Front plate of the blade on an 18 t tracked miner. The blade pushes broken rock and also jacks up the machine's nose.

Datum: the floor, the machine's middle, and the upright plane of the blade's front. A replaceable cutting edge, 2300 × 120 × 20 mm, stands with its foot on the floor, 51 mm ahead of the datum plane, and leans back 20 degrees from the upright; its back would meet the datum plane 150 mm up the slope. It has 14 M20 countersunk bolts at 150 mm pitch, 60 mm up from its foot, with nuts behind.

From behind, a stiffening channel is welded on between 175 and 425 mm high, out to 1040 mm each side. Two push arms meet the plate from 1040 to 1150 mm out, up to 450 mm high. Jacking puts up to 150 kN upward on the edge, sometimes on one half only. Pushing, the tracks can put up to 124 kN level on its foot, and that too on one half. Abrasion is constant. Annual need: six.

The edge leans and the arms want an upright face, so the plate needs one bend of 20 degrees. I fold it from a single 20 mm S355 plate, 2300 mm wide, instead of welding a lip on: the seam would lie exactly where jacking bends it.

Jacking's 150 kN act 51 mm ahead of the datum plane, and so 61 mm ahead of this plate's middle: 9.2 kNm. Over the full width that is 60 MPa, and about 120 if only half the edge touches.

Pushing is worse. Its 124 kN at the floor bend the plate most at the channel's foot, 175 mm up: 21.7 kNm. That is 142 MPa over the full width and 283 on one half, under the 345 MPa at which S355 of this thickness yields.

The inside radius is 60 mm, three times the thickness, gentle for so thick a plate. The lip runs 130 mm down from the bend and stops 20 mm short of the edge's foot, so the wear plate scrapes the floor and this one does not. Above the edge, from 113 mm up, this plate meets the rock bare and wears. At 18 mm it would yield under a push on one half, so it is measured below the channel at every change of edge, and faced with wear plate before it is down to 18.5 mm.

The upright part ends at 450 mm, level with the arms. Fourteen 22 mm holes take the M20 bolts, 40 mm above the lip's end.

The part in OpenSCAD (millimetres):

```openscad
// Blade face.

$fn = 96;

PLOUGH_D = 20;
CLEAR = PLOUGH_D + 2;
BLADE_W = 2300;
BLADE_H = 450;
BLADE_T = 20;
LIP_ANGLE = 20;
LIP_L = 130;
EDGE_REACH = 150;
BLADE_KNEE = EDGE_REACH * cos(LIP_ANGLE);
EDGE_BOLTS = 14;
EDGE_BOLT_PITCH = 150;
EDGE_BOLT_DOWN = 90;
BEND_R = 3 * BLADE_T;  // inside radius
BEND_STEPS = 20;
eps = 1;

function polar(r, angle) = [r * cos(angle), r * sin(angle)];

// The section of the folded plate, Y up the blade.
module section() {
    centre = [-BEND_R, BLADE_KNEE + BEND_R * tan(LIP_ANGLE / 2)];
    tip = [0, BLADE_KNEE] + polar(LIP_L, 270 - LIP_ANGLE);
    polygon(concat(
        [[0, BLADE_H]],
        [for (i = [0 : BEND_STEPS]) centre + polar(BEND_R, -LIP_ANGLE * i / BEND_STEPS)],
        [tip, tip + polar(BLADE_T, -LIP_ANGLE)],
        [for (i = [BEND_STEPS : -1 : 0]) centre + polar(BEND_R + BLADE_T, -LIP_ANGLE * i / BEND_STEPS)],
        [[BLADE_T, BLADE_H]]
    ));
}

// On the lip's face, Y up the lip.
module on_lip() {
    translate([0, 0, BLADE_KNEE]) rotate([90 - LIP_ANGLE, 0, 0]) children();
}

module blade_face() {
    difference() {
        rotate([90, 0, 90])
            linear_extrude(BLADE_W, center = true) section();
        on_lip()
            for (k = [0 : EDGE_BOLTS - 1])
                translate([(k - (EDGE_BOLTS - 1) / 2) * EDGE_BOLT_PITCH, -EDGE_BOLT_DOWN, -BLADE_T - eps])
                    cylinder(h = BLADE_T + 2 * eps, d = CLEAR);
    }
}

blade_face();
```
